In a small robot joint this part holds the motor's stator and front bearing, and ties the gear to the joint's housing. From the gear's rear face as datum: the gear is 68 mm across, with a 47 mm centring bore, 3 mm deep, and eight M3 screws on 60 mm from 22.5°, 6 mm of which reach past the datum; its grease must stay in. The housing has an 82 mm bore and, behind this part, a ledge open to 69 mm with eight M3 × 12 screws on 75 mm from 22.5°, 6 mm of them in the ledge, and a 3 mm pin at 193°. In front, an adapter plate's eight M3 heads of 5.5 mm on 75 mm, from 0°, must be reachable from behind before the housing goes on. The 56 mm stator stack starts at 18 mm, with windings 4.5 mm beyond it; the bearing is 20 × 32 × 7 and its seal 28 mm outside. A cover closes the rear at 39 mm with M3 screws on 62 mm, 25° either side of 0° and 180°. Peak torque is 70 N m; the motor warms by 60 K; 1,500 a year.

Gear, bearing and stator must share one axis, so the part is turned from 6061 bar, which also carries off the motor's heat.

A boss of 46.99 mm centres the gear with 0.01 mm of play. An O-ring groove 1.15 mm deep round it keeps the grease in. The 12 mm front wall holds the bearing in a 32.01 mm seat, the seal, and the gear's M3 threads, 7.5 mm deep.

The stator bore is 55.9 mm for a 56 mm stack, which is shrunk in against a shoulder. At 60 K the aluminium outgrows the steel by 11 × 10⁻⁶ × 60 × 56 = 0.04 mm, so 0.06 mm of grip is left. The wall round it is 6 mm, enough for the cover's M3 threads.

The flange is 81.9 mm across and 7 mm thick. Its eight ledge threads hold 8 × 2 kN × 0.15 × 37.5 mm = 90 N m, against 70. Between them lie eight open notches, 6.3 mm wide, through which the front screws and their driver pass.

CAD program (CadQuery, mm):

```python
"""Motor case 17.

The gear's rear face lies at z = 43, and +z runs to the rear; angles run anticlockwise as seen from behind.
"""

import math
import cadquery as cq

EDGE = 0.5
PILOT_FIT = 0.1
CENTRING_FIT = 0.01
SHRINK_FIT = 0.1  # of the stator; 0.06 mm is left when the motor is 60 K warmer
PITCH = {3: 0.5}
HEAD = {3: 5.5}
RING = 8
DOWEL_TIGHT = 2.98
BOSS = 2.5
GLAND_WIDTH = 2
GLAND_DEPTH = 1.15
FRONT_WALL = 12
CASE_WALL = 6
BEARING_WIDTH = 7
END_TURN = 4.5
BELL_SCREW_ANGLE = 25
POST_ANGLE = 45

barrel = 90  # outside of its housing
body = 68  # outside of reducer, motor case and board
circle = 75  # screw circle of adapter plate and housing ledge
screw = 3
dowel_angle = 193  # of the dowel between motor case and ledge
plate = 6
gear = 37
flange = 7
cup = 43
gear_circle = 60
gear_screw = 3
gear_screws = 8
motor = 22
journal = 20

seat = barrel - 8
half_step = 180 / RING
spline_pilot = cup + 4
case_seal = cup + 7
stator = body - 2 * CASE_WALL
bearing = journal + 12
seal = journal + 8
z_case = plate + gear
z_ledge = z_case + flange
z_motor = z_case + FRONT_WALL + 1.5
z_bell = z_motor + motor + 3.5

# Width of the notches through which the adapter plate's screws and their driver pass.
driver_notch = HEAD[screw] + 0.8


def corners(profile):
    """The points of a profile of (r, z) or (r, z, chamfer)."""
    points = []
    for k, (r, z, *edge) in enumerate(profile):
        for other in (profile[k - 1], profile[(k + 1) % len(profile)]) if edge else ():
            share = edge[0] / math.dist((r, z), other[:2])
            points.append((r + (other[0] - r) * share, z + (other[1] - z) * share))
        points += [] if edge else [(r, z)]
    return points


def turn(points):
    """Revolves a profile about z."""
    return cq.Workplane("XZ").polyline(points).close().revolve(360, (0, 0), (0, 1))


def tapped_hole(d, depth):
    """A blind tapped hole down from the origin; depth is the thread's full length."""
    drill = d - PITCH[d]
    drilled = depth + 3 * PITCH[d]
    return turn([(0, 0), (d / 2, 0), (d / 2, -depth), (drill / 2, -depth),
                 (drill / 2, -drilled), (0, -drilled - 0.3 * drill)]).val()


def case_profile():
    rim, boss, bore = (seat - PILOT_FIT) / 2, (spline_pilot - CENTRING_FIT) / 2, (stator - SHRINK_FIT) / 2
    bearing_seat = (bearing + CENTRING_FIT) / 2
    return [
        (seal / 2, z_case - BOSS, EDGE),
        (boss, z_case - BOSS, 0.3),
        (boss, z_case),
        (rim, z_case, EDGE),
        (rim, z_ledge, EDGE),
        (body / 2, z_ledge),
        (body / 2, z_bell, EDGE),
        (bore, z_bell, EDGE),
        (bore, z_motor + END_TURN),
        (bore - 1.5, z_motor + END_TURN),
        (bore - 1.5, z_case + FRONT_WALL),
        (bearing_seat, z_case + FRONT_WALL, EDGE),
        (bearing_seat, z_case + FRONT_WALL - BEARING_WIDTH),
        (seal / 2, z_case + FRONT_WALL - BEARING_WIDTH),
    ]


front = cq.Workplane("XY", origin=(0, 0, z_case))

case = turn(corners(case_profile()))

gland = front.circle(case_seal / 2 + GLAND_WIDTH).circle(case_seal / 2).extrude(GLAND_DEPTH)
case = case.cut(gland)

notches = (
    front.polarArray(circle / 2 + 5, POST_ANGLE, 360, RING)
    .slot2D(10 + driver_notch, driver_notch)
    .extrude(flange)
)
case = case.cut(notches)

# reducer screws
reducer_screws = (
    cq.Workplane(cq.Plane(origin=(0, 0, z_case), xDir=(1, 0, 0), normal=(0, 0, -1)))
    .polarArray(gear_circle / 2, 180 / gear_screws, 360, gear_screws)
    .eachpoint(tapped_hole(gear_screw, 2 * gear_screw + 1.5), useLocalCoordinates=True)
)
case = case.cut(reducer_screws)

# ledge screws
# They lie between the adapter plate's screws; a dowel at one of these angles would take the screw's place.
ledge_screws = (
    front.polarArray(circle / 2, POST_ANGLE + half_step, 360, RING)
    .circle(screw / 2)
    .extrude(flange)
)
case = case.cut(ledge_screws)

# dowel
angle = math.radians(dowel_angle)
dowel = (
    front.moveTo(circle / 2 * math.cos(angle), circle / 2 * math.sin(angle))
    .circle(DOWEL_TIGHT / 2)
    .extrude(flange)
)
case = case.cut(dowel)

# end bell screws
bell_circle = body - CASE_WALL
angle = math.radians(BELL_SCREW_ANGLE)
bell_screws = (
    cq.Workplane("XY", origin=(0, 0, z_bell))
    .rarray(bell_circle * math.cos(angle), bell_circle * math.sin(angle), 2, 2)
    .eachpoint(tapped_hole(3, 9), useLocalCoordinates=True)
)
case = case.cut(bell_screws)

result = case
```
